A worm's housing needs its motor end closed by a part that also takes the worm's thrust, 249 kN in a gust. From the housing's end face, the bore is 80 mm wide and 18 mm deep, with a needle bearing at its bottom that must be kept in. A thrust bearing, 68 mm across, stands 2 mm out of the face, followed by a 62 mm shim, nominally 1 mm thick. The worm's 38 mm end reaches 14 mm out and needs a 50 x 7 mm shaft seal. Four M12 threads lie 47.5 mm to each side and 21 mm up and down. The motor has an 82.55 mm pilot, M12 bolts 106.4 mm apart and a 25 mm shaft reaching 60 mm from its flange. Grease arrives 11 mm inside the bore, at the side; rain must stay out. Make 1,500 a year.

The thrust bends the ledge behind the shim, so strength picks the material. Cast and tempered 42CrMo4 yields at about 650 MPa, against some 310 for ductile iron. The pilot's rim is still estimated to yield locally in the gust, which is to be tested.

The part is a sand-cast oval plate, 125 x 92 mm and 28 mm thick, with the bearing steps turned concentric. A 17.5 mm spigot centres it in the bore and stops 0.5 mm short of the needle bearing. An O-ring groove in the spigot shuts out rain, and 4 mm holes let grease reach the rollers.

The shim's seat lies 3 mm inside the plate. From there to the floor of the motor's 82.6 mm recess are 15 mm of steel, bored for the shaft seal. Screw heads sink 13 mm, just below the motor's face, and leave 15 mm under them. The motor's M12 threads are 22 mm deep.

The model, in CadQuery:

```python
"""Motor adapter."""

import math
import cadquery as cq

TUBE_END = 137
EAR_R, EAR_H, CROWN_R = 62.5, 60, 46  # the oval of the adapter and the housing's end
FEED_X = 126
ADAPTER_T = 28
CAP_SCREW_Y = 47.5
CAP_SCREW_Z = 21
CAP_HOLE_D, CAP_SINK_D, CAP_GRIP = 13, 19, 15
PILOT_D, PILOT_DEEP, MOTOR_HOLES = 82.6, 10, 106.4  # SAE J744 A, two bolts
MOTOR_BOLT_D, MOTOR_DRILL, MOTOR_THREAD = 12, 10.2, 22  # thread depth
MOUTH_D, MOUTH_DEEP, MOUTH_CHAMFER = 48, 8, 1
SPIGOT_BORE, SPIGOT_L, SPIGOT_PLAY, BREAK = 80, 17.5, 0.04, 0.5  # the spigot also keeps the needle bearing in
ROOM_D, SEAT_PLAY, SHIM_SINK = 70, 0.2, 0.4  # round the thrust bearing, its fixed washer and its shim
GLAND_D = 76
GLAND_W = 3.15
GLAND_Z = 2
THRUST_OD = 68
THRUST_T = 19
ROLLER_D = 9
SHIM_OD = 62
SHIM_T = 1
SEAL_OD = 50
SEAL_LEAD = 1.5
GREASE_WAY_D = 4
SHOULDER = 120
WASHER_T = (THRUST_T - ROLLER_D) / 2
FLOOR_Z = SHOULDER + THRUST_T + SHIM_T - TUBE_END
EAR_ANGLE = math.degrees(math.asin(EAR_H / 2 / EAR_R))
CROWN_ANGLE = EAR_ANGLE + math.degrees(math.acos(CROWN_R / EAR_R))
SEAL_Z = ADAPTER_T - PILOT_DEEP - MOUTH_DEEP
CAP_SCREWS = [(y, z) for y in (-CAP_SCREW_Y, CAP_SCREW_Y) for z in (-CAP_SCREW_Z, CAP_SCREW_Z)]


def polar(r, angle):
    return r * math.cos(math.radians(angle)), r * math.sin(math.radians(angle))


def oval():
    """Outline of the adapter and of the housing's end, long way along x."""
    return (
        cq.Workplane("XY")
        .moveTo(*polar(EAR_R, -EAR_ANGLE))
        .threePointArc((EAR_R, 0), polar(EAR_R, EAR_ANGLE))
        .lineTo(*polar(CROWN_R, CROWN_ANGLE))
        .threePointArc((0, CROWN_R), polar(CROWN_R, 180 - CROWN_ANGLE))
        .lineTo(*polar(EAR_R, 180 - EAR_ANGLE))
        .threePointArc((-EAR_R, 0), polar(EAR_R, 180 + EAR_ANGLE))
        .lineTo(*polar(CROWN_R, 180 + CROWN_ANGLE))
        .threePointArc((0, -CROWN_R), polar(CROWN_R, -CROWN_ANGLE))
        .close()
    )


def cap_room():
    """The steps inside the adapter, as (diameter, height of the floor): round the rollers, the fixed washer and the shim."""
    return [(ROOM_D, FLOOR_Z - SHIM_T - WASHER_T + BREAK), (THRUST_OD + SEAT_PLAY, FLOOR_Z - SHIM_SINK), (SHIM_OD + SEAT_PLAY, FLOOR_Z)]


def bore(d, z):
    """Cutter from the spigot's end up to height z."""
    return cq.Workplane("XY", origin=(0, 0, -SPIGOT_L)).circle(d / 2).extrude(z + SPIGOT_L)


def cap_body(thickness):
    """The adapter without its seal bore and motor side: oval plate, hollow spigot with its O-ring groove and grease holes, four screw holes."""
    gland = (
        cq.Workplane("XY", origin=(0, 0, -GLAND_Z - GLAND_W))
        .circle(SPIGOT_BORE / 2)
        .circle(GLAND_D / 2)
        .extrude(GLAND_W)
    )
    cap = (
        cq.Workplane("XY")
        .circle((SPIGOT_BORE - SPIGOT_PLAY) / 2)
        .extrude(-SPIGOT_L)
        .faces("<Z")
        .edges()
        .chamfer(BREAK)
        .cut(gland)
        .union(oval().extrude(thickness))
    )
    for d, z in cap_room():
        cap = cap.cut(bore(d, z))
    grease_way = (
        cq.Workplane("YZ", origin=(0, 0, FEED_X - TUBE_END))
        .circle(GREASE_WAY_D / 2)
        .extrude(SPIGOT_BORE / 2, both=True)
    )
    return (
        cap.cut(grease_way)
        .faces(">Z")
        .workplane(origin=(0, 0, thickness))
        .pushPoints(CAP_SCREWS)
        .cboreHole(CAP_HOLE_D, CAP_SINK_D, thickness - CAP_GRIP)
    )


seal_lead = cq.Solid.makeCone(SEAL_OD / 2 + BREAK, SEAL_OD / 2, SEAL_LEAD, pnt=cq.Vector(0, 0, FLOOR_Z))
mouth_chamfer = cq.Solid.makeCone(
    MOUTH_D / 2,
    MOUTH_D / 2 + MOUTH_CHAMFER,
    MOUTH_CHAMFER,
    pnt=cq.Vector(0, 0, ADAPTER_T - PILOT_DEEP - MOUTH_CHAMFER),
)

adapter = (
    cap_body(ADAPTER_T)
    .cut(bore(SEAL_OD, SEAL_Z))
    .cut(seal_lead)
    .faces(">Z")
    .workplane(origin=(0, 0, ADAPTER_T))
    .cboreHole(MOUTH_D, PILOT_D, PILOT_DEEP)
    .faces(">Z")
    .edges(cq.selectors.NearestToPointSelector((0, 0, ADAPTER_T)))
    .chamfer(BREAK)
    .cut(mouth_chamfer)
    .faces(">Z")
    .workplane(origin=(0, 0, ADAPTER_T))
    .rarray(MOTOR_HOLES, 1, 2, 1)
    .cboreHole(MOTOR_DRILL, MOTOR_BOLT_D, MOTOR_THREAD)
)

result = adapter
```
